Fingers must be kept off a shaft coupling that turns at up to 2,800 rpm inside an aluminium motor mount. The mount has a hatch in each of two opposite flat sides, through which the coupling's clamp screws are reached. Design the cover for a hatch.

From the hatch's middle, with x across the shaft and y along it: the hatch is 34 mm in x and 40 mm in y. M4 threads lie at x ±24, y 0. The flat side is 70 mm wide in x, between rounded corners. Toward the motor it ends at y 24, where a flange stands up 10 mm.

Some covers also carry a self-adhesive cable tie mount, 19 mm square, on the outside. Service staff take the covers off now and then. The place may get splashed. Four per machine, 600 a year.

A flat plate does the job, because the hatch lies in a flat face and the coupling stays inside the mount. It is cut by laser from 1.5 mm 304 sheet and tumbled, which takes the sharp edges off a part that people handle. Stainless steel needs no coating against splashes.

Along the shaft the flange sets the limit. The plate is 46 mm in that direction, so it overlaps the 40 mm hatch by 3 mm at each end and stays 1 mm clear of the flange. Across the shaft there is more room, and the two screws go there. At 62 mm the plate reaches 7 mm past each screw's axis.

The screw holes are 4.5 mm for M4. The corners have 5 mm radii. The plate has no other openings, so fingers stay out and the tie mount finds a smooth surface between the screws. It is alike both ways round and fits either side.

The model, in CadQuery:

```python
"""Coupling guard."""

import cadquery as cq

THIN_T = 1.5  # thickness of the sheet
GUARD, GUARD_SCREWS = (62, 46), [(-24, 0), (24, 0)]
CLEAR = {3: 3.4, 4: 4.5, 5: 5.5, 6: 6.6, 8: 9}

result = (
    cq.Workplane("XY")
    .rect(*GUARD)
    .extrude(THIN_T)
    .edges("|Z")
    .fillet(5)
    .pushPoints(GUARD_SCREWS)
    .circle(CLEAR[4] / 2)
    .cutThruAll()
)
```
